This case houses the right drive wheel of a floor robot and holds its swinging arm. Positions are outward, rearward and up from the floor point midway between the wheels, in mm. The wheel, 70 x 18, is centred at (117.5, 0, 35). Its arm swings 25 degrees down on a 4 mm pin along (-60, 24.5) rearward and up; the case holds the pin's outer end, beyond the arm's tube, which ends 145.6 out. Leaning on the robot presses the arm up with 103 N at (130 to 144, 4, 52). At full drop its 8 mm ear arrives at (128, -43, 66). A spring pulls forward with 13 N at (137, 24, 69). A lift switch with two 2 mm holes, 6.5 apart, sits at (117, -35, 62.8). The case stands on a deck at 19, with 2.9 mm screws from below at (111, 44.5), (141, 44.5) and (153.8, 10). Room: 102 to 158 out, under the robot's top cover, whose underside is at 74. Yearly need: 150,000.

One ABS moulding, open at the bottom, can hold wheel room, pivot, stops, spring anchor and switch, so their positions don't add up errors from several pieces.

The roof is 61 mm high over the arm and rises to 73.5 only over the wheel. That leaves 1.5 mm above the tyre, and the spring runs above the lower roof beside the hump. A rib under the roof takes the arm's upward push. A post on the roof, with a stay behind it, catches the ear at full drop. The spring's anchor also has a rib behind it, because the pull acts 8 mm above the roof.

The outer wall runs forward into a 3.8 mm cheek for the pin, bored 3.94 mm for a press fit. A pin in the tool forms that hole. The arm leaves through the front, where cavity and core shut on each other, so those faces lean 3 degrees. The switch sits on two pegs, and the three screws enter bosses 9.5 mm tall.

The model, in build123d:

```python
"""Right wheel case. It is drawn with outward as +x and mirrored at the end, so that outward is -x in the result."""

import math
from build123d import *

DRAFT = 0.6  # of most moulded walls
SHUT_OFF = 3  # of the slots, notches and windows where the halves of a mould shut on each other
CORNER = 1
SIDES = (1, -1)  # left, right
PILOT = 2.3
BOSS = 6.6
TIGHT = 0.06  # steel pins and shafts in plastics
DECK = 19
WHEEL_D = 70
ARM_X = 128
PIVOT = (-60, 24.5)
EAR = (-62, 69)
CASE_X, CASE_Y, CASE_ROOF, HUMP_TOP = (104.3, 149.8), (-39.5, 40.4), 61, 73.5
CHEEK = 3.8
WHEEL_SCREWS = [(111, 44.5), (141, 44.5), (153.8, 10)]
SPRING_X, WHEEL_SPRING, LIFT_SWITCH_AT = 137, 84, (117, -34.9, 62.8)


def polygon(points, r=0):
    face = Face(Wire.make_polygon([(x, y, 0) for x, y in points]))
    return face.fillet_2d(r, face.vertices()) if r else face


def rect(x0, x1, y0, y1, r=0):
    (x0, x1), (y0, y1) = sorted((x0, x1)), sorted((y0, y1))
    return polygon([(x0, y0), (x1, y0), (x1, y1), (x0, y1)], r)


def oblong(x, y, w, h, r=0):
    return rect(x - w / 2, x + w / 2, y - h / 2, y + h / 2, r)


def disc(at, d):
    return Face(Wire.make_circle(d / 2, Plane((*at, 0))))


def discs(places, d):
    return [disc(at, d) for at in places]


def prism(sketch, z0, z1, draft=DRAFT, on=Plane.XY, r=0):
    """The sketch at z0 of the plane, extruded to z1 and narrowing on the way; r rounds the edges of that end."""
    way = math.copysign(1, z1 - z0)
    solid = Solid.extrude(sketch.face().translate((0, 0, z0)), (0, 0, z1 - z0))
    if draft:
        walls = [f for f in solid.faces() if abs(f.normal_at().Z) < 0.5]
        solid = solid.draft(walls, Plane((0, 0, z0), z_dir=(0, 0, way)), draft)
    if r:
        solid = solid.fillet(r, at_level(solid, z1))
    return solid.transform_shape(on.reverse_transform)


def at_level(shape, z):
    """Its edges that lie flat at that height."""
    return shape.edges().filter_by(lambda edge: all(abs((edge @ t).Z - z) < 1e-4 for t in (0, 0.4, 1)))


def roots(part, low=-math.inf, high=math.inf):
    """The edges in which the last feature meets the piece, between two heights."""
    return part.edges(Select.NEW).filter_by(lambda edge: all(low - 0.01 < (edge @ t).Z < high + 0.01 for t in (0, 0.5, 1)))


def pad(sketches, z0, z1, draft=DRAFT, on=Plane.XY, mode=Mode.ADD, r=0):
    add([prism(s, z0, z1, draft, on, r) for s in (sketches if isinstance(sketches, list) else [sketches])], mode=mode)


def holes(places, d, z0, z1, on=Plane.XY):
    pad(discs(places, d), z0, z1, 0, on, Mode.SUBTRACT)


def lean(height, angle=DRAFT):
    return height * math.tan(math.radians(angle))


def arm_way():
    """The inner and front faces of the arm's way out lean, for the halves of the mould shut on them."""
    flare = lean(CASE_ROOF - DECK + 1, SHUT_OFF)
    return prism(rect(ARM_X - 0.7 - flare, 160, CASE_Y[0] + lean(CASE_ROOF - DECK) - 0.1 - flare, -20), DECK - 1, CASE_ROOF, SHUT_OFF)


def wheel_case_room():
    """The rooms of arm and wheel, and the arm's way out at the front."""
    x0, x1 = CASE_X[0] + 2.4, CASE_X[1] - 2.3
    low = prism(rect(x0, x1, CASE_Y[0] + 2.3, CASE_Y[1] - 2.3, 2), DECK - 1, CASE_ROOF - 2, r=CORNER)
    hump = prism(rect(x0 + 0.1, ARM_X, -26.8, 26.8, 2), DECK - 1, HUMP_TOP - 2, r=CORNER)
    way = prism(rect(x0, x1, CASE_Y[0] - 6, 0), DECK - 1, CASE_ROOF - 2, r=CORNER) & arm_way()
    return low.fuse(hump, way)


hand = -1

x0, x1 = CASE_X
switch_x, switch_y, switch_z = LIFT_SWITCH_AT
anchor = EAR[0] + 2.1 + WHEEL_SPRING
with BuildPart() as case:
    pad(rect(x0, x1, *CASE_Y, 3), DECK, CASE_ROOF)
    pad(rect(x0, ARM_X + 2.2, -29.1, 29.1, 3), DECK, HUMP_TOP, r=2.4)
    fillet(roots(case, CASE_ROOF), CORNER)
    add(prism(rect(x1 - 4, x1, CASE_Y[0] - 6, CASE_Y[0] + 4), DECK, CASE_ROOF) & arm_way())  # the outer wall ends in the leaning face
    pad([rect(x1 - 2.3, x1, PIVOT[0], CASE_Y[0] + 4), rect(x1 - CHEEK, x1 + 0.1, PIVOT[0] - 5, PIVOT[0] + 4.5)], DECK, PIVOT[1] + 5.5)  # the pivot's outer cheek
    pad(discs(WHEEL_SCREWS, BOSS), DECK, DECK + 9.5)
    pad([oblong(x, y - 3, 3, 3) for x, y in WHEEL_SCREWS[:2]] + [oblong(WHEEL_SCREWS[2][0] - 3.2, WHEEL_SCREWS[2][1], 3.4, 3)], DECK, DECK + 9)
    add(wheel_case_room(), mode=Mode.SUBTRACT)
    pad(rect(ARM_X + 2, x1 - 2, 3, 5.2), CASE_ROOF - 2, WHEEL_D / 2 + 17.15)  # upper stop
    pad(rect(ARM_X - 1.5, ARM_X + 3.5, CASE_Y[0] + 0.45, CASE_Y[0] + 3.5), CASE_ROOF - 1, EAR[1] - 0.5)  # lower stop
    pad(rect(ARM_X, ARM_X + 2.2, CASE_Y[0] + 2, -27.5), CASE_ROOF - 1, EAR[1] - 0.5)  # and its stay
    pad(oblong(SPRING_X, anchor + 1.15, 4.4, 2.5), CASE_ROOF - 1, HUMP_TOP)  # the spring's anchor; the top cover keeps the hook on it
    pad(oblong(SPRING_X, anchor + 4, 2, 6), CASE_ROOF - 1, EAR[1] - 1.2)
    pad(rect(switch_x - 6, switch_x + 6, switch_y - 3.2, switch_y + 1.5), CASE_ROOF - 1, switch_z, 0)
    pad(discs([(switch_x + s * 3.25, switch_y) for s in SIDES], 2.06), switch_z, switch_z + 5, 0)
    holes(WHEEL_SCREWS, PILOT, DECK, DECK + 8.2)
    holes([PIVOT], 4 - TIGHT, x0 - 1, x1 + 1, Plane.YZ)
    if hand < 0:
        mirror(about=Plane.YZ, mode=Mode.REPLACE)

result = case.part
```
